Two pipes run one inside the other in a pool cleaner. This piece keeps the inner one central at its upper end while suction passes between them. Heights are from the outer pipe's end face.

The outer pipe is 34.4 mm inside and 37.8 mm across its end face, which has two opposite notches 5.3 wide and 1.9 deep. A swivel body is joined over it afterwards and leaves a 2 mm space above the end face, 38.5 across; above that is a hole of 35.4. The inner pipe is 30 mm across, tapers to 29 at its tip and ends at 13.

Owners push the inner pipe in blind from below, and it must find its way. The piece may not turn or come loose, and at least 150 mm² must stay open between the pipes. The inner pipe shakes several times a second. 60,000 a year, in chlorinated water.

A flat ring, 2 mm thick, fills the space under the swivel body and is clamped there, so it needs no fastening of its own. It is 37.8 mm outside and 34.4 mm inside, flush with the outer pipe's bore, so the ring itself blocks nothing. Two dogs, 4.7 mm wide and 1.6 mm deep, drop into the notches and stop it turning.

Four tabs do the centring. They are 5 mm wide and stand 9 mm high through the hole above, leaving 0.3 mm of play round the inner pipe. The space between the pipes is π x (17.2² - 15²) = 222 mm²; at their thickest the tabs take about 40 mm² of it and leave some 180 mm².

Their inner edges are bevelled over the lowest 3 mm, opening to 34 mm, to take in a pipe pushed up blind. It can lie (34.4 - 30) / 2 = 2.2 mm off centre, so its tip reaches 14.5 + 2.2 = 16.7 mm from the axis, and the bevels start at 17, which leaves 0.3 mm to spare. Bevels that opened to only 31.8 mm would start at 15.9, and the tip could butt on a tab's flat underside by 0.8 mm. PP moulds this in one shot and stands the rubbing and the chlorine.

The part in CadQuery (millimetres):

```python
"""Centring ring. Clamped on the outer pipe's end face, which lies at Z = 198 here. Its tabs centre the inner pipe; the suction passes between them."""

import cadquery as cq

PLAY = 0.3
INNER_R = 15
PIPE_TOP_S = 198
PIPE_BORE = 17.2
PIPE_END_R = 19.3
CENTRING_T, CENTRING_H, CENTRING_TABS, TAB_W, DOG_H = 2, 9, 4, 5, 1.6


def turned(points):
    """A solid of revolution through (radius, height) points."""
    return cq.Workplane("XZ").polyline(points).close().revolve(360, (0, 0, 0), (0, 1, 0))


ring = (
    cq.Workplane("XY", origin=(0, 0, PIPE_TOP_S))
    .circle(PIPE_END_R - 0.4)
    .circle(PIPE_BORE)
    .extrude(CENTRING_T)
)

top = PIPE_TOP_S + CENTRING_H
tabs = (
    cq.Workplane("XY", origin=(0, 0, PIPE_TOP_S))
    .polarArray(INNER_R + 1, 0, 360, CENTRING_TABS)
    .rect(6, TAB_W)
    .extrude(CENTRING_H, taper=2)
    # the bevels start almost at the outer pipe's bore, to take in an inner pipe that lies against it
    .intersect(turned([(PIPE_BORE - 0.2, PIPE_TOP_S), (PIPE_BORE + 0.3, PIPE_TOP_S), (PIPE_BORE, top), (INNER_R + PLAY, top), (INNER_R + PLAY + 0.15, PIPE_TOP_S + 3)]))
)

dogs = (
    cq.Workplane("XY", origin=(0, 0, PIPE_TOP_S))
    .polarArray(PIPE_BORE + 0.6, 90, 360, 2)
    .rect(1.3, TAB_W - PLAY)
    .extrude(-DOG_H, taper=2)
)

result = ring.union(tabs).union(dogs)
```
